Mains wires at up to 240 V lie loose on the floor of an earthed steel tray. If one chafes, it must not touch the metal.

The floor is 415.4 mm wide between the side walls and 171 mm long between the end walls, with 1 mm inside bend radii. From the middle and from the rear wall's inner face, an M4 earth stud stands at x = 3, y = 75. Ring terminals of 9 mm diameter stack on it over a toothed washer, which must bite into bare metal. The lowest component above leaves 5.8 mm over the floor. The wires leave the inlets' boots 44 mm from the rear wall and run forward. The tray is assembled on a bench, before any component goes in. 4,000 trays a year, one each.

A flat sheet is enough, since the wires only rest on the floor. I use polycarbonate film, V0 grade and 0.5 mm thick, which resists chafing and takes little of the 5.8 mm above the floor. It is self-adhesive, so it can't slide or curl into the components.

It measures 407.4 x 156 mm. The sides and the front edge stop 4 mm from the walls and the rear edge 11 mm, clear of the bends, so the film lies flat and needs no exact placing. The wires start 33 mm in front of the rear edge, so the wider bare strip there does no harm. The corners are rounded to 4 mm so they don't lift.

Round the earth stud is a 20 mm hole. The washer and the 9 mm terminals sit on bare metal, with about 5 mm to spare all round.

A steel-rule die cuts outline and hole in one stroke, which suits 4,000 a year.

The model, in CadQuery:

```python
"""Insulating film. Insulates the tray's floor under the mains wires.

x = 0 is the tray's middle and y = 0 the rear wall's inner face; the top of the tray's floor is at z = 2.2.
"""

import cadquery as cq

TUB = 423
T, TM = 1.2, 1.0  # sheet of the chassis under the tray, and of the tray
TUB_IN = TUB / 2 - T
BAY = TUB_IN - T  # half the width of the bay that the tray slides into
TRAY_HALF = BAY - 0.4
TRAY_L = 172
EARTH_AT = (3, 75)
FILM_T = 0.5

film = (
    cq.Workplane("XY", origin=(0, 0, T + TM))
    .center(0, TRAY_L / 2 + 3)
    .rect(2 * TRAY_HALF - 10, TRAY_L - 16)
    .extrude(FILM_T)
    .edges("|Z")
    .fillet(4)
)
earth_hole = (
    cq.Workplane("XY", origin=(0, 0, T + TM))
    .center(*EARTH_AT)
    .circle(10)
    .extrude(FILM_T)
)

result = film.cut(earth_hole)
```
